Design the longer of two rods that tilt a robot's foot from a crank in its calf. The ball centres are 240 mm apart. At each end goes a bought M8 male rod end: 42 mm from ball centre to thread tip, 25 mm of thread, with a 4 mm lock nut.

The crank's radius is 26 mm and its drive peaks at 50 N m. Near the corners of the foot's range the leverage multiplies the rod's force to an estimated 5.2 kN, push or pull. On its way down, the rod passes another crank's disc, so it may be no more than 14 mm across. The length needs a few millimetres of adjustment to level the sole. Dry, indoors; 800 a year.

A long rod in compression fails by buckling, so I put the metal at the outside: 42CrMo4 tube, 11 mm across with a 2.1 mm wall. Pinned over 240 mm it buckles at π² × 210,000 × 614 / 240² = 22 kN, four times the worst push. It also stays inside the 14 mm allowed.

The tube's 6.8 mm bore is already right for an M8 tap, so the rod needs only sawing, tapping, a 0.5 mm chamfer round the outside of each end and blackening. At the threads 45 mm² remain, which 5.2 kN loads with 116 MPa.

Each rod end screws in 14 mm, so the tube is 240 - 2 × (42 - 14) = 184 mm long. The threads run 19 mm deep, which leaves 5 mm at each end for shortening the rod when the sole is levelled.

CAD program (build123d, mm):

```python
"""Upper push rod."""

import math
from build123d import *

ANKLE = Vector(0, 27, -363)
ANKLE_DROP = 15  # pitch axis to roll axis
ANKLE_HEIGHT = 45  # roll axis above the floor
X = Vector(1, 0, 0)
Y = Vector(0, 1, 0)
ANKLE_CASES = (Plane((0, 35, -124), -X, Y), Plane((0, 35, -188), X, Y))  # x is the way that each crank points
CRANK_R = 26
CRANK_SHOULDER = (11, 8)
HEEL_PIN = Vector(18, 32, ANKLE_HEIGHT + ANKLE_DROP)
ROD_D = 8
ROD_END_H = 42
ROD_GRIP = 14
ROD_BALL_W = 12
ROD_TUBE, ROD_THREAD = (11, 2.1), 19  # the longer rod buckles at 22 kN; its drive pushes with 1.9 when the sole is level, and 5.2 at the corners of the range
ROD_LIFT = 1  # with the sole square a crank's pin stands this far above level, and so keeps equally clear of both dead centres
ON_BASE = (Align.CENTER, Align.CENTER, Align.MIN)


def rounds(plane, start, end, d, spots=((0, 0),), draft=0):
    """Round bosses or pins on the plane; with draft they widen from start to end."""
    way, length = plane.z_dir * math.copysign(1, end - start), abs(end - start)
    planes = [Plane(plane.from_local_coords((u, v, start)), plane.x_dir + plane.y_dir * 0.3, way) for u, v in spots]
    wide = d / 2 + length * math.tan(math.radians(draft))
    return [Solid.make_cone(d / 2, wide, length, p) if draft else Solid.make_cylinder(d / 2, length, p) for p in planes]


CRANK_BALL = Vector(CRANK_R, 0, CRANK_SHOULDER[1] + ROD_BALL_W / 2)


def rod_span(k):
    """From ball to ball."""
    seat = ANKLE_CASES[k]
    return ROD_LIFT + round((seat.from_local_coords(CRANK_BALL) - ANKLE - Vector(HEEL_PIN.X * seat.x_dir.X, HEEL_PIN.Y, 0)).length)


def rod_length(k):
    return rod_span(k) - 2 * (ROD_END_H - ROD_GRIP)


k = 0

with BuildPart() as rod:
    Cylinder(ROD_TUBE[0] / 2, rod_length(k), align=ON_BASE)
    chamfer(rod.edges().filter_by(GeomType.CIRCLE), 0.5)
    Hole(ROD_TUBE[0] / 2 - ROD_TUBE[1])
    add(rounds(Plane.XY, 0, ROD_THREAD, ROD_D) + rounds(Plane.XY, rod_length(k), rod_length(k) - ROD_THREAD, ROD_D), mode=Mode.SUBTRACT)

result = rod.part
```
